Both sides of a robot's wrist fork are closed by cast covers that must keep out dust and coolant splashes, and this part seals the joint. Each cover's edge follows two circles joined by tangents, of 47 mm radius about the wrist's axis and 40 mm radius about a point 126 mm along the fork; its wall is 3.5 mm thick, and five M4 screws stand at (33, ±38), (87, ±35) and (159, 0) mm from that axis, with none round the large end. Cover and fork are machined flat and meant to stand 1 mm apart, belts and cables fill the space inside, and at two a robot we need 300 a year.

With no screw round the large end, the cover's own stiffness has to press the seal there. That asks for something soft that seals at low pressure and stands coolant: NBR sheet. It is 1.2 mm thick and squeezed to 1 mm, a sixth of its thickness.

The outline is the cover's. Inside, a rim 4 mm wide backs the whole 3.5 mm wall with little to spare, and leaves the middle open for belt or cables. At each screw the rim widens to a round land of 12.4 mm with a 4.5 mm hole, so that the rubber also seals round the screw and can't be pulled out sideways as it is tightened.

The shape is symmetrical about its long axis, so one gasket fits both sides of the fork. Laser cutting needs no die for 300 a year.

The model, in CadQuery:

```python
"""Wrist gasket."""

import math
import cadquery as cq

GASKET = 1
UNSQUEEZED = 1.2
CLEAR = {3: 3.4, 4: 4.5, 5: 5.5, 6: 6.6, 8: 9, 10: 11}

span = 126
r0, r1 = 47, 40
stations = (33, 87)


def lobe(r0, r1, span):
    """The outline round two circles, the second span along x."""
    s = (r0 - r1) / span
    c = math.sqrt(1 - s * s)
    return (
        cq.Workplane("XY")
        .moveTo(r0 * s, r0 * c)
        .threePointArc((-r0, 0), (r0 * s, -r0 * c))
        .lineTo(span + r1 * s, -r1 * c)
        .threePointArc((span + r1, 0), (span + r1 * s, r1 * c))
        .close()
    )


def fork_outline(grow=0):
    return lobe(r0 + grow, r1 + grow, span)


def cover_taps():
    inset = 7
    flanks = [(x, way * round(r0 + (r1 - r0) * x / span - inset)) for x in stations for way in (1, -1)]
    return flanks + [(span + r1 - inset, 0)]


def flat(outline, thickness, points, d, opening=None):
    """A lid, or with an opening a gasket, which keeps a land round each screw."""
    part = outline.extrude(thickness)
    if opening:
        lands = cq.Workplane("XY").pushPoints(points).circle(1.8 * d - 1).extrude(thickness)
        part = part.cut(opening.extrude(thickness)).union(lands)
    screws = cq.Workplane("XY").pushPoints(points).circle(CLEAR[d] / 2).extrude(thickness)
    return part.cut(screws)


result = flat(fork_outline(), GASKET * UNSQUEEZED, cover_taps(), 4, fork_outline(-4))
```
